This arm of a camera drone carries one rotor drive at its end and a flight battery near its root. Distances run along the arm from the hub's centre.

- Hub: two plates, 12 mm apart, grip the arm above and below; M3 bolts pass through at 49 and 72 mm.
- Battery tray: on top, with M3 bolts right through at 107 and 131 mm. Tray and pack weigh 0.5 kg.
- Motor plate: flat on top, 10 mm wide, with M3 bolts at 367 and 413 mm. Their 5.5 mm heads must lie below the plate and be reached from underneath.
- Bolts that pass right through may carry 6 mm sleeves, supplied to length.
- Load: 12.5 N upward at 390 mm.
- Room: from 38 to 430 mm.
- Leads are taped along the sides and looped under the tip.
- Outdoor use, dry; every gram costs flight time.
- 40 a year.

The hub fixes the height at 12 mm, and three neighbours want flat seats, so I use square tube. In 6061-T6 with 0.8 mm walls, 380 mm weighs about 37 g before drilling; solid bar would weigh 148 g.

The worst section is the outer hub bolt hole. There 12.5 N x 318 mm acts on about 580 mm⁴, which gives 41 MPa, far below yield.

Four 3.4 mm holes pass through both walls for the hub and tray bolts, whose sleeves keep the thin walls from being crushed. At the motor plate's bolts the top hole is 3.4 mm and the bottom one 6.5 mm, so a screw head passes in from below and seats under the top wall. Another 6.5 mm hole passes both walls at 390 mm.

The tube is sawn, milled to length and drilled. Outer edges of ends and holes are broken by 0.2 mm, so that they don't cut hands or leads.

The model, in FreeCAD:

```python
"""Battery arm."""

import FreeCAD as App
import Part
from FreeCAD import Vector

TUBE_WALL, TUBE_EDGE = 0.8, 0.2
M3_CLEAR = 3.4
ARM, ARM_ROOT, MOTOR_X, ARM_TIP = 12, 40, 390, 420
ARM_BOLTS = (49, 72)
ARM_ACCESS = 6.5
CROSS_REACH = 23
BATTERY_X = 119
BATTERY_BOLTS = (-12, 12)


def arm_bolts(battery):
    """Where bolts pass right through an arm; a sleeve on each keeps the tube from being crushed."""
    return [*ARM_BOLTS, *(BATTERY_X + x for x in BATTERY_BOLTS if battery)]


def arm_holes(battery, top):
    """(x, diameter) of the holes in an arm's top or bottom wall; the motor cross's bolts go in through the bottom one."""
    tip = M3_CLEAR if top else ARM_ACCESS
    return [(x, M3_CLEAR) for x in arm_bolts(battery)] + [(MOTOR_X - CROSS_REACH, tip), (MOTOR_X, ARM_ACCESS), (MOTOR_X + CROSS_REACH, tip)]


battery = True

length = ARM_TIP - ARM_ROOT
bore = ARM - 2 * TUBE_WALL
arm = Part.makeBox(length, ARM, ARM, Vector(ARM_ROOT, -ARM / 2, -ARM / 2))
# The edges inside the tube are scraped by hand, and drawn sharp
arm = arm.makeChamfer(TUBE_EDGE, [edge for edge in arm.Edges if edge.BoundBox.XLength < 1])
arm = arm.cut(Part.makeBox(length + 2, bore, bore, Vector(ARM_ROOT - 1, -bore / 2, -bore / 2)))
for top, side in ((True, 1), (False, -1)):
    out = Vector(0, 0, side)
    for x, diameter in arm_holes(battery, top):
        depth = ARM / 2 - TUBE_EDGE
        hole = Part.makeCylinder(diameter / 2, depth, Vector(x, 0, 0), out)
        sink = Part.makeCone(diameter / 2, diameter / 2 + TUBE_EDGE, TUBE_EDGE, Vector(x, 0, side * depth), out)
        arm = arm.cut(hole.fuse(sink))

result = arm
Part.show(result)
```
